Inside a robot's forearm a hollow shaft carries up to 18.4 N m at 1,700 rpm from a gear to a bevel gear, both of 25 mm bore with low-form keys 6 x 4 x 16, while a 12 mm shaft turns inside it. Stations from a point 1 mm behind the first gear's bore: that bore 1 to 25 mm; lip seals for 28 mm at 190 to 197 and 858 to 865; ball bearings 30 x 47 x 9 at 844 to 853 and 25 x 62 x 17 at 943 to 960; the bevel gear from 962, and the inner shaft's own bevel gear from 986, where this piece must end. It also has to house the inner shaft's needle bearings (12 x 16 x 14) and, at 979 to 984, a 12 x 21 x 5 ball bearing that may take thrust only; 300 a year.

Everything slides on from the ends, so the tube is thickest in the middle, 32 mm, and steps down both ways. No ball bearing is then driven over another's seat, and no seal over a rough edge. A 30 mm journal, a 28 mm seal track and 25 mm seats follow in that order toward the front.

The bore is 15 mm, reamed to 16 less a press fit for three needle bearings: one 60 mm inside each end and one right behind the thrust bearing. The front two share one seat, so the deeper one goes in first, pressed through the other's place. The thrust bearing lies in a recess of 21.6 mm, 0.3 mm clear all round, so it can't take radial load; a snap ring shuts it in. Circlip grooves on both sides of the 25 mm bearing fix the tube lengthwise.

Under the key seats about 2 mm of wall is left. That is thin, but the plain 25/16 section sees only 7 MPa. I start from thick-walled 42CrMo4 tube, turn the steps, harden the seal tracks and grind seats and tracks.

The part in CadQuery (millimetres):

```python
"""Drive tube."""

import math
import cadquery as cq

FOREARM_LONG = 1016
DRILL_POINT = 140
FIT = 0.04  # play of the thrust bearing in the tube's mouth; a key seat's corner diameter stays as much under its width
PRESS = 0.012  # of a bearing's inner ring on an m5 journal


def span(a0, a1, b0, b1):
    return [(a0, b0), (a1, b0), (a1, b1), (a0, b1)]


J4_GEAR_AT = 18
TUBE_D, TUBE_BORE = 25, 15
TUBE_BODY, TUBE_TRACK, TUBE_RELIEF, GEAR_FIT = 32, 28, 27, 0.02  # the tube steps down toward both ends, so that nothing on its outside is pushed over a seat or a seal's track
TUBE_KEY = 6
KEY_LONG = 16
KEY_SUNK = 2.5
LARGE_SET_AT = 46
TUBE_FROM, TUBE_TO = 2, FOREARM_LONG - 30
TUBE_KEYS = (14, FOREARM_LONG - LARGE_SET_AT)
NEEDLE_BEARING_OD = 16  # outside diameter, once pressed in
NEEDLE_BEARING_L = 14  # width
CUP_PRESS = 0.02
SHAFT_SHIM = 2
SHAFT_SHIM_AT = TUBE_TO - SHAFT_SHIM
SHAFT_BEARING_AT = SHAFT_SHIM_AT - 5  # a ball bearing locates the inner shaft both ways, right behind its mitre gear; it lies clear in a recess, and so takes thrust only
SNAP_SLOT = 1.1
SNAP_GROOVE = 21.6
STEADY_DEEP = 60
BEARINGS = {"6801": (12, 21, 5), "6906": (30, 47, 9), "6305": (25, 62, 17)}
NECK_BEARING_AT, NECK_SHOULDER = -73, -56
CIRCLIP_SLOT = 1.3
CIRCLIP_GROOVE = 23.9
HUB_WEB = 198
FOREARM_END = 850
WRIST_BACK = FOREARM_END - FOREARM_LONG


def turned(profile):
    """Revolves a closed profile of (diameter, station) about the x axis."""
    points = [(station, d / 2) for d, station in profile]
    return cq.Workplane("XY").polyline(points).close().revolve(360, (0, 0, 0), (1, 0, 0))


def point_long(d, point=DRILL_POINT):
    return d / 2 / math.tan(math.radians(point / 2))


def drilled(d, mouth, floor):
    up = 1 if mouth > floor else -1
    return turned([(0, mouth), (d, mouth), (d, floor), (0, floor - up * point_long(d))])


def reamed(d, mouth, floor):
    """A reamed seat with the hole that is drilled for the reamer."""
    up = 1 if mouth > floor else -1
    drill, end = round(d - 0.2, 1), floor - up
    return turned([(0, mouth), (d, mouth), (d, floor), (drill, floor), (drill, end), (0, end - up * point_long(drill))])


SLEEVE_FROM = WRIST_BACK - 6
CIRCLIPS = [(FOREARM_LONG + face, side) for face, side in ((NECK_BEARING_AT, -1), (NECK_SHOULDER, 1))]  # the bearing face that each lies against, and on which side
CIRCLIP_GROOVES = [sorted((face, face + side * CIRCLIP_SLOT)) for face, side in CIRCLIPS]
TUBE_SHOULDER = FOREARM_LONG + SLEEVE_FROM
REAR_SEAL_AT = HUB_WEB - 1
GEAR_SEAT, NECK_JOURNAL, SLEEVE_JOURNAL = TUBE_D - GEAR_FIT, BEARINGS["6305"][0] + PRESS, BEARINGS["6906"][0] + PRESS
TUBE_MOUTH, MOUTH_LEAD = BEARINGS["6801"][1] + FIT, 0.3
BORE_LEAD = 0.8
OUTSIDE = [
    (TUBE_D - 1.4, TUBE_FROM), (GEAR_SEAT, TUBE_FROM + 2),
    (GEAR_SEAT, J4_GEAR_AT + 9), (TUBE_RELIEF, J4_GEAR_AT + 12),
    (TUBE_RELIEF, REAR_SEAL_AT - 15), (TUBE_TRACK, REAR_SEAL_AT - 13),
    (TUBE_TRACK, REAR_SEAL_AT + 5), (TUBE_BODY, REAR_SEAL_AT + 7),
    (TUBE_BODY, TUBE_SHOULDER), (SLEEVE_JOURNAL, TUBE_SHOULDER),
    (SLEEVE_JOURNAL, TUBE_SHOULDER + 9), (TUBE_TRACK, TUBE_SHOULDER + 12),
    (TUBE_TRACK, TUBE_SHOULDER + 26), (TUBE_RELIEF, TUBE_SHOULDER + 28),
    (TUBE_RELIEF, CIRCLIP_GROOVES[0][0] - 7), (NECK_JOURNAL, CIRCLIP_GROOVES[0][0] - 4),
    (NECK_JOURNAL, CIRCLIP_GROOVES[1][0]), (GEAR_SEAT, CIRCLIP_GROOVES[1][1]),
    (GEAR_SEAT, TUBE_TO - 2), (TUBE_D - 1.4, TUBE_TO),
]
INSIDE = [
    (TUBE_BORE + 2 * BORE_LEAD, TUBE_FROM), (TUBE_BORE, TUBE_FROM + BORE_LEAD),
    (TUBE_BORE, SHAFT_BEARING_AT - BORE_LEAD), (TUBE_BORE + 2 * BORE_LEAD, SHAFT_BEARING_AT),
    (TUBE_MOUTH, SHAFT_BEARING_AT), (TUBE_MOUTH, TUBE_TO - MOUTH_LEAD),
    (TUBE_MOUTH + 2 * MOUTH_LEAD, TUBE_TO),
]
REAR_SEAT_AT, STEADY_FLOOR = TUBE_FROM + STEADY_DEEP - 2, STEADY_DEEP + NEEDLE_BEARING_L

tube = turned(OUTSIDE + INSIDE[::-1])
for start, end in CIRCLIP_GROOVES:
    tube = tube.cut(turned(span(CIRCLIP_GROOVE, TUBE_D + 1, start, end)))
tube = tube.cut(turned(span(0, SNAP_GROOVE, SHAFT_BEARING_AT, SHAFT_SHIM_AT + SNAP_SLOT)))

key_seat = cq.Sketch().rect(KEY_LONG + 0.2, TUBE_KEY).vertices().fillet((TUBE_KEY - FIT) / 2).reset()
for station in TUBE_KEYS:
    tube = tube.cut(
        cq.Workplane("XY", origin=(station, 0, TUBE_D / 2 - KEY_SUNK)).placeSketch(key_seat).extrude(KEY_SUNK)
    )

# N7; the two cups at the wrist share one seat
tube = (
    tube.cut(drilled(NEEDLE_BEARING_OD + 0.1, TUBE_FROM, REAR_SEAT_AT))
    .cut(reamed(NEEDLE_BEARING_OD - CUP_PRESS, REAR_SEAT_AT, TUBE_FROM + STEADY_FLOOR))
    .cut(reamed(NEEDLE_BEARING_OD - CUP_PRESS, SHAFT_BEARING_AT, TUBE_TO - STEADY_FLOOR))
)

result = tube
```
